Four of these clamp the two end covers of an air cylinder onto its barrel, each pulled to 2.9 kN so that the joints stay shut at 1.5 MPa on a 40 mm bore. Taking the rear cover's outer face as zero, the M6 nuts seat at 24 mm and 161 mm, and the front cover's face is at 185 mm; the rod passes 6.3 mm holes, and must leave the outer 16 mm at each end free, because mounting screws enter the same nuts. One nut is locked on beforehand so that the rod goes in like a bolt, the other is tightened in place, and 20,000 rods are needed yearly.

A plain tension member in this quantity should lose no metal, so it is drawn C45 wire, cut to length, with both threads rolled and then zinc plated. The wire is 5.3 mm, near the pitch diameter of M6, and rolling raises the crests to 6 mm.

Length is 151 mm, from 17 to 168 mm. That leaves each mounting screw its 16 mm and 1 mm to spare, and puts 7 mm of rod in each nut, about 1.2 diameters.

The two threads differ on purpose. The front one is only 7 mm long, so its nut jams at the thread's end and fixes the rod's position. The rear one is 10 mm, which gives the other nut 3 mm in hand to draw up. The M6 thread, the weakest section, carries 2,900 / 20.1 = 144 MPa. At proof pressure each rod's share of the parting force is 471 N, a sixth of the clamping.

The model, in CadQuery:

```python
"""Tie rod: its rear end at z = 0, which is 17 mm in from the rear cover's outer face, and its front end toward +z."""

import cadquery as cq

STROKE = 80
BODY_L = 105 + STROKE
LEAD = 0.5  # lead-in of seats and shafts
NUT_SEAT = 24
TIE_THREAD = 6
TIE_WIRE, TIE_START = 5.3, 17  # each end leaves a mounting screw the 16 mm of ISO 15552, and 1 to spare
TIE_LOCKED_L = NUT_SEAT - TIE_START  # the front nut is locked at the end of this thread, and so places the rod
TIE_THREAD_L = 10  # the rear nut draws up on this one
TIE_L = BODY_L - 2 * TIE_START

result = (
    cq.Workplane("XY")
    .circle(TIE_THREAD / 2)
    .extrude(TIE_THREAD_L)
    .faces(">Z")
    .workplane()
    .circle(TIE_WIRE / 2)
    .extrude(TIE_L - TIE_THREAD_L - TIE_LOCKED_L)
    .faces(">Z")
    .workplane()
    .circle(TIE_THREAD / 2)
    .extrude(TIE_LOCKED_L)
    .faces("<Z or >Z")
    .edges()
    .chamfer(LEAD)
)
```
